Fixed half of a unit that shifts a glass fibre by ±0.3 mm in sub-micron steps. Two per machine, 3,000 a year.

- Datum: x out from the optics block's side face; y along the micrometer, from the first leaf's seat; z = 0 on the micrometer's axis.
- Block: M3 threads at (y, z) 10.5, -16.3 and 20, 8.2; 2.5 mm pins at 22.5, -16 and 22.5, 2.
- Two leaf springs, 10 wide, centred on x 11, carry a moving bar. Their fixed ends, 8 high, lie at z -24 on faces y 0 and 20, each with a central 2 mm pin and M1.6 screws at ±3.
- Return spring: 4 across, 8 N, at x 11, z -9.5, fixed end at y 3.
- Micrometer nut: 5 mm body, 7 long, x 11, ending at y 33; flange 6.5 across and 1 thick, bearing on the wall at y 26; thrust 12 N toward +y.
- Motor: body 10 wide along x, 12 high and 20 long, its face at y 31; shaft at x 24.5, z 0, 10 long; pilot 4, M1.6 screws at z ±4.5. Its pinion ends at y 41.
- Keep free: a post 6 wide at x 1 to 6, running at 45° through y 10, z 0 and ending 7 beyond it toward +y, -z; and the moving bar, x 6 to 16, y 0 to 20, z ±4, with a finger at y 16 to 19 that reaches down to z -13. Both move ±0.3 along y.

The leaves only guide straight if their two seats are parallel, and the nut must stand square to them. One piece of 6061, with these faces milled in one set-up, gives both.

A 5.5 mm plate lies on the block, with clearance holes for the screws and close 2.52 mm holes for the pins. It is cut away at 45° round the post, with about 1.6 mm left beyond the post's end.

At the foot a block 20 mm deep and 8 mm high carries the leaves. One bore, reamed right through, takes the pins of both, so they line up. A finger 3 mm thick rises from it to the return spring, which sits in a pocket 1 mm deep. It sees 8 x 10.5 / 24 = 3.5 MPa.

The far wall is 7 mm thick, the length of the nut. At the motor it is thinned to 2 mm, so that the 10 mm shaft reaches 8 mm beyond it, to the pinion's end.

The part in CadQuery (millimetres):

```python
"""Alignment frame. The brief's datum lies at (13, 18, -28) here; the axes run the same way."""

from math import radians, tan
import cadquery as cq

PITCH = {1.6: 0.35, 2: 0.4, 3: 0.5}
CLEARANCE = {1.6: 1.8, 2: 2.2, 3: 3.4}
DOWEL_FREE = 2.52
MODULE = 0.5
WHEEL_TEETH = 36
PINION_TEETH = 18
CENTRES = MODULE * (WHEEL_TEETH + PINION_TEETH) / 2
DRIVE_WALL = 7.0
MOTOR_SEAT = 2.0
MOTOR_HOLES = (-4.5, 4.5)
MOTOR_PILOT = 4.1
NUT_SEAT_D = 5.0
SPRING_SEAT = 1.0
BLOCK_X = 13.0
ALIGN_X = 24.0
ALIGN_Z = -28.0
ALIGN_WALL = 51.0
BAR_Y0 = 18.0
BAR_Y1 = 38.0
BAR_HALF = 5.0
BAR_H = 8.0
ROOT_Z = -52.0
LEAF_HOLES = (-3.0, 3.0)
LEAF_PIN_SEAT = 1.98
ALIGN_SPRING_Z, ALIGN_SPRING_Y, FRAME_SCREWS, FRAME_DOWELS = -37.5, (22.0, 34.0), [(28.5, -44.3), (38.0, -19.8)], [(40.5, -44.0), (40.5, -26.0)]
ALIGN_COIL = (4.0, 0.5, 8, 19.0)
ALIGN_POCKET = round(ALIGN_COIL[0] + 0.3, 1)


def prism(corners, start, end):
    """Corners (y, z), or (y, z, radius) where they are rounded, extruded along x."""
    body = cq.Workplane("YZ", origin=(start, 0, 0)).polyline([c[:2] for c in corners]).close().extrude(end - start)
    for y, z, radius in (c for c in corners if len(c) > 2):
        corner = cq.selectors.NearestToPointSelector(((start + end) / 2, y, z))
        body = body.edges("|X").edges(corner).fillet(radius)
    return body


def block(x0, x1, y0, y1, z0, z1):
    return cq.Workplane("XY", origin=(x0, y0, z0)).box(x1 - x0, y1 - y0, z1 - z0, centered=False)


def tapped(point, d, depth):
    """Blind threads, with the core hole running on under them."""
    core = (d - PITCH[d]) / 2
    end = depth + 2.5 * PITCH[d]
    return (
        cq.Workplane("XY", origin=point)
        .polyline([(0, 0), (d / 2, 0), (d / 2, depth), (core, depth), (core, end), (0, end + core / tan(radians(70)))])
        .close()
        .revolve(360, (0, 0, 0), (0, 1, 0))
    )


ALIGN_DRIVE = cq.Plane(origin=(ALIGN_X + CENTRES, ALIGN_WALL, ALIGN_Z), xDir=(0, 0, -1), normal=(0, 1, 0))


def motor_holes(plane):
    """Pilot and screw holes through a motor's seat, whose face away from the motor is at z = 0."""
    pilot = cq.Workplane(plane).circle(MOTOR_PILOT / 2).extrude(-MOTOR_SEAT)
    screws = cq.Workplane(plane).pushPoints([(x, 0) for x in MOTOR_HOLES]).circle(CLEARANCE[1.6] / 2).extrude(-MOTOR_SEAT)
    return pilot.union(screws)


def leaf_holes(z):
    """One bore, reamed right through, holds the pins of both leaves in line."""
    holes = cq.Workplane("XZ", origin=(ALIGN_X, BAR_Y1, z)).circle(LEAF_PIN_SEAT / 2).extrude(BAR_Y1 - BAR_Y0)
    for x in LEAF_HOLES:
        thread = tapped((ALIGN_X + x, BAR_Y0, z), 1.6, 4.2)
        holes = holes.union(thread).union(thread.mirror("XZ", (0, (BAR_Y0 + BAR_Y1) / 2, 0)))
    return holes


def make_alignment_frame():
    """Screwed to the optics block; carries the leaves' root, the micrometer's nut and the motor."""
    x0, x1, low, wall, finger = ALIGN_X - BAR_HALF, ALIGN_X + BAR_HALF, ROOT_Z - BAR_H / 2, ALIGN_WALL - DRIVE_WALL, ALIGN_SPRING_Y[0]
    plate = [(BAR_Y0, low), (BAR_Y1, low), (ALIGN_WALL, -44), (ALIGN_WALL, -16.5), (34, -16.5), (34, -26), (38, -30, 3.2), (30, -38, 3.2), (26, -34), (BAR_Y0, -34)]
    root = [(BAR_Y0, low), (BAR_Y1, low), (BAR_Y1, low + BAR_H), (finger, low + BAR_H, 3.2), (finger, -34), (BAR_Y0 + 1, -34), (BAR_Y0 + 1, low + BAR_H + 1.5, 3.2), (BAR_Y0, low + BAR_H)]
    nut_seat = cq.Workplane("XZ", origin=(ALIGN_X, ALIGN_WALL, ALIGN_Z)).circle(NUT_SEAT_D / 2).extrude(DRIVE_WALL)
    side = cq.Workplane("YZ", origin=(BLOCK_X, 0, 0))
    screws = side.pushPoints(FRAME_SCREWS).circle(CLEARANCE[3] / 2).extrude(x0 - BLOCK_X)
    dowels = side.pushPoints(FRAME_DOWELS).circle(DOWEL_FREE / 2).extrude(x0 - BLOCK_X)
    spring_seat = cq.Workplane("XZ", origin=(ALIGN_X, finger, ALIGN_SPRING_Z)).circle(ALIGN_POCKET / 2).extrude(SPRING_SEAT)
    return (
        prism(plate, BLOCK_X, x0 - 0.5)
        .union(prism(root, BLOCK_X, x1))
        .union(block(BLOCK_X, ALIGN_X + CENTRES + 6, wall, ALIGN_WALL, ALIGN_Z - 7, ALIGN_Z + 7))
        .cut(block(ALIGN_X + CENTRES - 5.5, 50, wall, ALIGN_WALL - MOTOR_SEAT, -40, -15))
        .cut(nut_seat)
        .cut(screws)
        .cut(dowels)
        .cut(spring_seat)
        .cut(leaf_holes(ROOT_Z))
        .cut(motor_holes(ALIGN_DRIVE))
    )


result = make_alignment_frame()
```
